The foot joins a hoe's two wings to the shank above them. It stands upright, fore and aft, against one face of the shank.

Heights count from the cutting edge, lengths from the middle of the shank. The shank is 60 mm wide, ends at a height of 35 and has M12 threads at 55 and 100 on its middle line. The long wing, 8 mm thick, is welded to the shank-side face. Its underside climbs from height 3 at 32 mm ahead to 20 at 59 mm behind, with a 10 mm rib beneath. The short wing is welded to the other face and climbs from 0 at 12 mm ahead to 20 at 93 mm behind.

A stone can push the long wing back with 5.5 kN, 320 mm out from the foot. The foot runs in abrasive soil with the wings and is changed with them. Nothing should stand proud where soil slides past. 150 a year.

The stone's push twists the foot about the upright axis: 5.5 kN x 0.32 m = 1.76 kNm. Just below the shank the foot is 128 mm long and 12 mm thick, and this makes about 300 MPa in shear. Structural steel would yield, so I use 42CrMo4. It is welded to the wings with preheat and hardened together with them, which also resists the soil.

The shape is an L. The low part runs from 34 mm ahead to 94 behind, so both wings end on solid plate, and it reaches 3 mm below the cutting edge, which leaves plate under both wings for their seams. The upper part is 64 mm wide, to cover the shank, and rises 21 mm above the upper screw. A slope joins the two, and all corners have 6 mm radii.

Two countersunk M12 screws hold it, with 13.5 mm holes and 27 mm heads sunk flush. The sink is nearly 7 mm deep, which leaves over 5 mm of straight hole in the 12 mm plate. The outline is laser-cut.

The model, in FreeCAD:

```python
"""Blade foot.

x points backwards from the shank's middle, y up from the foot's lower edge, which lies 3 below the cutting edge.
The face z = 0 lies on the shank. FOOT_Z and FOOT_SCREWS_Z count from a level 275 below the cutting edge.
"""

import FreeCAD as App
import Part
from FreeCAD import Vector

CLEAR = {4: 4.5, 6: 6.6, 10: 11, 12: 13.5, 14: 15.5}  # clearance holes
FOOT_T, FOOT_Z, FOOT_R = 12, 272, 6
FOOT_OUTLINE = [(-34, 0), (94, 0), (94, 40), (30, 62), (30, 124), (-34, 124)]  # x from the shank's middle, y from the lower edge
FOOT_SCREWS_Z = (330, 375)
SUNK_HEAD_D = 27  # ISO 10642 M12

outline = Part.makePolygon([Vector(x, y, 0) for x, y in FOOT_OUTLINE + FOOT_OUTLINE[:1]])
foot = Part.Face(outline).extrude(Vector(0, 0, FOOT_T))
foot = foot.makeFillet(FOOT_R, [e for e in foot.Edges if e.BoundBox.ZLength > FOOT_T / 2])

sink = (SUNK_HEAD_D - CLEAR[12]) / 2  # depth of the 90 degree countersink
for z in FOOT_SCREWS_Z:
    foot = foot.cut(Part.makeCylinder(CLEAR[12] / 2, FOOT_T, Vector(0, z - FOOT_Z, 0)))
    foot = foot.cut(Part.makeCone(CLEAR[12] / 2, SUNK_HEAD_D / 2, sink, Vector(0, z - FOOT_Z, FOOT_T - sink)))

result = foot
Part.show(result)
```
